Each rear wheel of a stand-on floor scrubber turns on a 31.75 mm steel stub axle. The axle passes through an outer chassis plate and ends 74 mm inboard of that plate's mid-plane; this part holds the inner end, with its own mid-plane 60.6 mm inboard. It hangs from the underside of a horizontal steel plate, 129.6 mm above the axle's centre, which runs from 150 mm ahead of the axle to 230 mm behind it.

The wheel's middle lies 66 mm outboard of the outer plate. Over thresholds it pushes up with 4 kN, and a kerb pushes it back with 2 kN. The floor is 105 mm below the axle, and 60 mm above the floor must stay free. Water and detergent splash everything. 300 are needed a year.

The wheel levers the axle about the outer plate, so the inner end is pushed down with 4 kN × 66/60.6 = 4.4 kN. The stay is therefore mainly a tension strap, and a flat plate does that. I laser-cut it from 6.35 mm S235, which welds readily to axle and plate, and powder-coat it with the chassis.

Beside the 31.95 mm hole 49 mm of width remains: 4,400/(49 × 6.35) = 14 MPa. The kerb puts 2.2 kN on the hole, 130 mm below the weld. That bending grows upward, so the plate widens from a rounded foot to 170 mm at the top, where it sees only 9 MPa and has a long weld. The foot ends 33 mm below the axle's centre, 72 mm above the floor.

CAD program (CadQuery, mm):

```python
"""Axle stay. The origin lies on the floor, 105 under the axle's centre; y points to the machine's rear, z up."""

import cadquery as cq

T6 = 6.35
STEP_TOP = 241
STEP_Z = STEP_TOP - T6
REAR_D = 210
AXLE_Z = REAR_D / 2
AXLE_D = 31.75

stay = (
    cq.Workplane("YZ")
    .polyline([(-110, STEP_Z), (60, STEP_Z), (60, STEP_Z - 12), (28, 72), (-28, 72), (-110, STEP_Z - 12)])
    .close()
    .extrude(T6)
)
stay = stay.edges("|X").filter(lambda e: AXLE_Z < e.Center().z < STEP_Z - 1).fillet(10)
stay = stay.edges("|X and <Z").fillet(28)
stay = stay.faces(">X").workplane(origin=(0, 0, AXLE_Z)).hole(AXLE_D + 0.2)

result = stay
```
